- A drone's wing arm hangs on a drawn 7075 tube, 50 mm outside and 48 mm inside. Near its root the tube is overloaded. Strengthen it from within.
- Distances count from the tube's inner end, which rests on a shoulder with a 42 mm bore.
- The tube sits in a socket whose mouth is at 196 mm.
- An M10 bolt crosses tube and socket at 91 mm, through 10.5 mm holes.
- Two solid ribs, at 248 to 263 and 376 to 400 mm, join the arm's skin to the tube. Beyond them the skin shares the bending.
- Worst bending, at the socket's mouth: 1,020 N m, in a 2 g turn.
- The part goes in from the inner end and stays for good.
- 96 a year.

Alone, the tube has a section modulus of 1,849 mm³, and 1,020 N m would load it to 550 MPa, beyond 7075's yield. A thicker tube would carry its extra metal all the way to the rotor. A second tube, bonded inside the first, puts metal only where it is needed.

I make it 47.8 mm outside, which leaves 0.1 mm all round for structural epoxy, and 44 mm inside. Together the two have 4,740 mm³, and the stress falls to 215 MPa.

It starts flush with the tube's inner end, so it also backs the bolt's holes, and has the same 10.5 mm holes at 91 mm. It is 526 mm long and so ends 126 mm past the second rib, where the skin already shares the load.

Drawn 7075 tube is sawn to length, ground outside to slide in, and drilled in the same jig as the outer tube. Anodising gives the glue its key.

CAD program (build123d, mm):

```python
"""Spar sleeve. Doubles the arm's tube until the skin has taken over: a 2 g turn gives 215 MPa at the socket's mouth.
x counts from the aircraft's axis; the tube's inner end is at x = 114."""

from build123d import *

ROTOR_R = 2000
GLUE = 0.1
SPAR_D = 50
SPAR_WALL = 1
SPAR_STOP_X = 114
SLEEVE_X, SLEEVE_D, SLEEVE_BORE = (SPAR_STOP_X, 640), SPAR_D - 2 * SPAR_WALL - 2 * GLUE, 44
CROSS_BOLT = [(205, 0)]
TIP_BOLTS = [(-11, 0), (11, 0)]
DOWN = (Align.CENTER, Align.CENTER, Align.MAX)


def holes(points, d, depth=None, face=Plane.XY):
    """Holes from a face inward; without a depth they go through everything."""
    with Locations(face), Locations(*points):
        Cylinder(d / 2, depth or 4000, align=DOWN if depth else Align.CENTER, mode=Mode.SUBTRACT)


def shifted(points, by):
    return [(x + by[0], y + by[1]) for x, y in points]


SPAR_HOLES = [(CROSS_BOLT, 10.5), (shifted(TIP_BOLTS, (ROTOR_R, 0)), 6.2)]
span = SLEEVE_X
d = SLEEVE_D
thickness = (SLEEVE_D - SLEEVE_BORE) / 2
cross_holes = SPAR_HOLES[:1]

with BuildPart() as length:
    with BuildSketch(Plane.YZ.offset(span[0])):
        Circle(d / 2)
        Circle(d / 2 - thickness, mode=Mode.SUBTRACT)
    extrude(amount=span[1] - span[0])
    for points, hole in cross_holes:
        holes(points, hole)

result = length.part
```
